This is the rotating top of a small outrunner motor: it carries the magnet ring and drives a 3-inch propeller at up to 45,000 rpm. Heights are from the motor's mounting face.

- Shaft: a 2.02 mm seat above a collar whose top is at 11.2 mm.
- Propeller: sits at 14 mm and is driven by two M2 screws, 5 mm apart, that reach down to 11.5 mm.
- Steel ring: 17.6 mm bore, 19.2 mm outside, top edge at 11.4 mm. It must run true and hold down to -10 °C.
- Twelve magnets, 3.2 mm wide and 1.5 mm thick, are bonded inside the ring, tops at 9.4 mm. They need even spacing.
- The winding below, 13 mm across, reaches 10.2 mm and needs cooling air.
- The fixed bearing tube inside the winding, 6.2 mm outside, reaches 10.6 mm.
- Peak torque 0.031 N m.
- 1,200 a year.

This piece centres the steel ring and the magnets on the shaft, whose own 1.5 mm pilot centres the propeller, so bore and ring seat are turned in 6061-T6, which also keeps the rotor light. The 2.00 mm bore presses on the 2.02 mm shaft seat down to the collar.

A thin spigot, 17.64 mm outside, presses into the steel ring with 0.04 mm of interference. Aluminium shrinks more than steel, but 30 degrees of cooling takes away only 17.6 x 11e-6 x 30 = 0.006 mm. The spigot's lower edge is cut into twelve teeth, 1 mm high, with 3.25 mm gaps that space the magnets during bonding.

The boss is 2.8 mm thick, threaded right through for the propeller screws. Its underside at 11.2 mm clears the bearing tube by 0.6 mm and the winding by 1 mm. Milled windows leave five forked spokes, which take off mass and let air through to the copper.

The part in FreeCAD (millimetres):

```python
"""Bell top."""

import FreeCAD as App
import Part
from FreeCAD import Vector
from math import acos, sin, tan

M2 = 2
MOTOR_H = 14
TUBE_TOP = 10.6
BEARING_BORE = 2
POLES = 12
MAGNET_W = 3.2
COMB_H, COMB_GAP = 1, MAGNET_W + 0.05  # teeth under the bell's spigot space the magnets
RING_D = 19.2
RING_BORE = 17.6
RING_TOP = 11.4
SPIGOT_D, SPIGOT_BORE, SPIGOT_LOW = RING_BORE + 0.04, 16, 9.4  # pressed into the ring, which it centres
COLLAR_T = 0.6
BELL_LEAD_IN = 0.2
BELL_UNDER, BOSS_D, SPOKES, SPOKE_TURN = TUBE_TOP + COLLAR_T, 9.2, 5, 18
BELL_CROWN = [(BOSS_D / 2, MOTOR_H), (BOSS_D / 2, 13.1), (8.6, 12.6), (RING_D / 2, 11.9)]
FORK_WINDOW = [(5.7, 0, 0.55), (7.85, 2.3, 0.55)]
GAP_WINDOW = [(4.7, 1.8, 0.55), (6.3, 2.4, 0.55), (7.75, 1.9, 0.55)]
FORK_NOTCH = [(8.5, 2, 0.55), (11.5, 3.6, 0.55)]
GAP_NOTCH = [(6.8, 2, 0.55), (11.5, 1.8, 0.55)]
PROP_SCREW_PITCH = 5
Z = Vector(0, 0, 1)


def whole(half):
    """A half outline and its mirror image about the x axis."""
    return half + [(x, -y, r) for x, y, r in reversed(half) if y]


def profile(corners):
    """The face within straight lines whose corners (x, y, radius) are rounded."""
    edges, ends = [], []
    for before, (x, y, r), after in zip(corners[-1:] + corners[:-1], corners, corners[1:] + corners[:1]):
        corner = Vector(x, y, 0)
        back = (Vector(before[0], before[1], 0) - corner).normalize()
        on = (Vector(after[0], after[1], 0) - corner).normalize()
        half = acos(back.dot(on)) / 2
        middle = corner + (back + on).normalize() * (r / sin(half) - r)
        ends.append((corner + back * (r / tan(half)), middle, corner + on * (r / tan(half))))
    for a, b in zip(ends, ends[1:] + ends[:1]):
        edges += [Part.Arc(*a).toShape(), Part.LineSegment(a[2], b[0]).toShape()]
    return Part.Face(Part.Wire(edges))


def turned(points):
    """The half section (radius, z) of a round piece, ready to revolve about z."""
    return Part.Face(Part.makePolygon([Vector(r, 0, z) for r, z in points + points[:1]]))


PROP_HOLES = [(side * PROP_SCREW_PITCH / 2, 0) for side in (1, -1)]


def bell_cuts(fork, gap):
    """One shape in each forked spoke, and one between each two spokes."""
    return [profile(whole(half)).rotated(Vector(0, 0, 0), Z, SPOKE_TURN + (k + shift) * 360 / SPOKES)
            for half, shift in ((fork, 0), (gap, 0.5)) for k in range(SPOKES)]


bore, low = BEARING_BORE / 2, SPIGOT_LOW - COMB_H
bell = turned([(bore, MOTOR_H), *BELL_CROWN, (RING_D / 2, RING_TOP), (SPIGOT_D / 2, RING_TOP), (SPIGOT_D / 2, low + BELL_LEAD_IN), (SPIGOT_D / 2 - BELL_LEAD_IN, low),
               (SPIGOT_BORE / 2, low), (SPIGOT_BORE / 2, BELL_UNDER), (bore + BELL_LEAD_IN, BELL_UNDER), (bore, BELL_UNDER + BELL_LEAD_IN)]).revolve(Vector(0, 0, 0), Z, 360)

comb_gap = Part.makeBox(2, COMB_GAP, COMB_H, Vector(SPIGOT_BORE / 2 - 1, -COMB_GAP / 2, low))
bell = bell.cut([comb_gap.rotated(Vector(0, 0, 0), Z, k * 360 / POLES) for k in range(POLES)])

for z, faces in ((BELL_UNDER, bell_cuts(FORK_WINDOW, GAP_WINDOW)), (RING_TOP, bell_cuts(FORK_NOTCH, GAP_NOTCH))):
    bell = bell.cut([f.translated(Vector(0, 0, z)).extrude(Z * MOTOR_H) for f in faces])

bell = bell.cut([Part.makeCylinder(M2 / 2, MOTOR_H, Vector(x, y, 0)) for x, y in PROP_HOLES])

result = bell.removeSplitter()
Part.show(result)
```
